Design the crank that turns a gear's rotation into the orbit of two discs in a robot joint. Heights are from the plane between the discs. Each disc rides on a roller cage of 32 mm bore and 13.5 mm width, in the 14 mm on its side of that plane. The discs orbit 1.5 mm off the axis, in opposite directions. Taper roller bearings of 20 mm bore fill 16 to 31 mm at both ends, each behind a 2 mm washer. A gear with a 5.6 mm wide hub sits at +42 mm and must come off; a cover lies at +50.5 mm. In an emergency stop each disc pushes with 35 kN, each bearing answers with 25 kN about 20 mm from the plane, and the gear brings 53 N·m. Three cranks in a unit must run in phase. 9,000 a year.

Rollers run directly on the eccentrics, so they must be hard while the core stays tough. I turn the crank from 16MnCr5 bar, case-harden it and grind every bearing surface.

Two 32 mm eccentrics stand 1.5 mm off the axis on opposite sides. A 28 mm waist, 1.3 mm wide, between them gives the grinding wheel its run-out. The journals are 20.015 mm for a press fit. Their relief grooves of 19.4 mm beside the eccentrics are the weakest place in bending: 25 kN × 6 mm = 150 N·m gives about 210 MPa.

The gear sits on a 14-tooth spline of 19.75 mm between two snap-ring grooves. Below it a 17 mm neck lets the hob run out, and there 53 N·m makes 55 MPa in shear.

For the phase, a dot on the gear end and a 2.5 mm index hole in the plain end line up with the upper eccentric. The crank ends at +50 mm, 0.5 mm under the cover.

The model, in CadQuery:

```python
"""Crankshaft. Two opposed eccentrics between two journals, and the spline for the gear. The upper eccentric, a tooth of the spline, the dot and the index hole lie on +x."""

import math
import cadquery as cq

MESH_DROP = 55  # plane between the two discs; a "drop" is measured down from the unit's output face
EDGE = 0.5  # chamfer of edges
LEAD = 1  # lead-in of seats
DRILL_POINT = 140
RELIEF_W, RELIEF_DEPTH = 1.3, 0.3  # run-out of a ground seat at its shoulder
MODULE = 1.25
PRESSURE_ANGLE = 20
GEAR_DROP = 9.5
GEAR_W = 7
DISH_DEPTH = 0.7
HUB_W = GEAR_W - 2 * DISH_DEPTH
SPLINE_TEETH, SPLINE_D, SPLINE_SHIFT = 14, 19.75, 1.15  # tip and root of DIN 5480 W 20 x 1.25 x 14, with flanks of 20 degrees in place of 30
SNAP_GROOVE_D, SNAP_GROOVE_W = 19, 1.3  # the groove of DIN 471 20 x 1.2
ECCENTRICITY = 1.5
BAND_W = 28
TAPER_BORE = 20
TAPER_W = 15
CAGE_BORE = 32
CRANK_DROP = 5  # the crank's gear end, 0.5 under the cover
WASHER_T = 2
ECCENTRIC_Z = BAND_W / 2
WAIST_D, WAIST_W = 28, RELIEF_W  # run-out between the eccentrics
RELIEF_D = TAPER_BORE - 2 * RELIEF_DEPTH
CONE_Z = ECCENTRIC_Z + WASHER_T
CUP_Z = CONE_Z + TAPER_W
JOURNAL_D, JOURNAL_Z = TAPER_BORE + 0.015, 27.5  # m5; the upper one ends inside its cone, clear of the hob
CRANK_NECK_D = 17  # the hob runs out over it
CRANK_TOP = MESH_DROP - CRANK_DROP
GEAR_Z = MESH_DROP - GEAR_DROP - GEAR_W / 2
SPLINE_Z = GEAR_Z - HUB_W / 2 - SNAP_GROOVE_W - 1.5
CRANK_CENTRE = (5.5, 2.5, 6)  # 60 degree centre hole: mouth, pilot, depth
DOT_D, DOT_R, DOT_DEPTH = 1, 7.5, 0.5
INDEX_D, INDEX_R, INDEX_DEPTH = 2.5, 6, 4  # in the plain end, in line with the dot: clocks spline and eccentrics, and the three cranks in assembly


def polar(r, degrees):
    return r * math.cos(math.radians(degrees)), r * math.sin(math.radians(degrees))


def point_depth(d, angle=DRILL_POINT):
    return d / 2 / math.tan(math.radians(angle / 2))


def chamfered(corners):
    """The points (diameter, height) of a turned outline, from corners that may have a chamfer as their third number."""
    points = []
    for k, (d, z, *edge) in enumerate(corners):
        for other in (corners[k - 1], corners[(k + 1) % len(corners)]) if edge else ():
            share = edge[0] / math.hypot((other[0] - d) / 2, other[1] - z)
            points.append((d + (other[0] - d) * share, z + (other[1] - z) * share))
        if not edge:
            points.append((d, z))
    return points


def half_section(corners):
    """The sketch that a turned outline is revolved from."""
    return cq.Workplane("XZ").polyline([(d / 2, z) for d, z in chamfered(corners)]).close()


def centre_hole(mouth, pilot, depth, z, way):
    """Outline of a 60 degree centre hole from the axis to its mouth at z; it opens up (way 1) or down (-1)."""
    return [(0, z - way * (depth + point_depth(pilot))), (pilot, z - way * depth), (pilot, z - way * point_depth(mouth - pilot, 60)), (mouth, z)]


def flank_angle(teeth, shift, thinning, r):
    """Half the angle that an involute tooth takes at radius r."""
    alpha, pitch_r = math.radians(PRESSURE_ANGLE), MODULE * teeth / 2
    roll = math.acos(min(pitch_r * math.cos(alpha) / r, 1))
    thickness = MODULE * (math.pi / 2 + 2 * shift * math.tan(alpha)) - thinning
    return math.degrees(thickness / 2 / pitch_r + math.tan(alpha) - alpha - math.tan(roll) + roll)


def toothed(plane, teeth, shift, thinning, tip_d):
    """The outline of an involute wheel with a tooth on +x, drawn on the given workplane."""
    foot, tip, pitch = MODULE * (teeth - 2.5 + 2 * shift) / 2, tip_d / 2, 360 / teeth
    flank = [(r, flank_angle(teeth, shift, thinning, r)) for r in (foot + (tip - foot) * k / 4 for k in range(5))]
    wheel = plane.moveTo(*polar(foot, -flank[0][1]))
    for middle in (k * pitch for k in range(teeth)):
        rising, falling = ([polar(r, middle + side * a) for r, a in flank] for side in (-1, 1))
        wheel = (
            wheel.threePointArc(rising[1], rising[2])
            .threePointArc(rising[3], rising[4])
            .threePointArc(polar(tip, middle), falling[4])
            .threePointArc(falling[3], falling[2])
            .threePointArc(falling[1], falling[0])
            .threePointArc(polar(foot, middle + pitch / 2), polar(foot, middle + pitch - flank[0][1]))
        )
    return wheel.close()


grooves = [corner for z in (GEAR_Z + HUB_W / 2 + SNAP_GROOVE_W, GEAR_Z - HUB_W / 2) for corner in
           ((SPLINE_D, z), (SNAP_GROOVE_D, z), (SNAP_GROOVE_D, z - SNAP_GROOVE_W), (SPLINE_D, z - SNAP_GROOVE_W))]
upper = [*centre_hole(*CRANK_CENTRE, CRANK_TOP, 1), (SPLINE_D, CRANK_TOP, EDGE), *grooves, (SPLINE_D, SPLINE_Z), (CRANK_NECK_D, SPLINE_Z),
         (CRANK_NECK_D, JOURNAL_Z), (JOURNAL_D, JOURNAL_Z, EDGE), (JOURNAL_D, ECCENTRIC_Z + RELIEF_W), (RELIEF_D, ECCENTRIC_Z + RELIEF_W),
         (RELIEF_D, ECCENTRIC_Z), (WAIST_D, ECCENTRIC_Z)]
lower = [(WAIST_D, -ECCENTRIC_Z), (RELIEF_D, -ECCENTRIC_Z), (RELIEF_D, -ECCENTRIC_Z - RELIEF_W), (JOURNAL_D, -ECCENTRIC_Z - RELIEF_W),
         (JOURNAL_D, -CUP_Z, LEAD), *centre_hole(*CRANK_CENTRE, -CUP_Z, -1)[::-1]]
crank = half_section(upper + lower).revolve(360, (0, 0, 0), (0, 1, 0))

spaces = toothed(
    cq.Workplane("XY", origin=(0, 0, SPLINE_Z)).circle(SPLINE_D),
    SPLINE_TEETH, SPLINE_SHIFT, 0, SPLINE_D + EDGE,
).extrude(CRANK_TOP - SPLINE_Z)
crank = crank.cut(spaces)

for side, end in ((1, ">Z"), (-1, "<Z")):
    eccentric = (
        cq.Workplane("XY", origin=(side * ECCENTRICITY, 0, side * WAIST_W / 2))
        .circle(CAGE_BORE / 2)
        .extrude(side * (ECCENTRIC_Z - WAIST_W / 2))
        .faces(end)
        .edges()
        .chamfer(EDGE)
    )
    crank = crank.union(eccentric)

dot = cq.Workplane("XY", origin=(DOT_R, 0, CRANK_TOP)).circle(DOT_D / 2).extrude(-DOT_DEPTH)
index = cq.Workplane("XY", origin=(INDEX_R, 0, -CUP_Z)).circle(INDEX_D / 2).extrude(INDEX_DEPTH)

result = crank.cut(dot).cut(index)
```
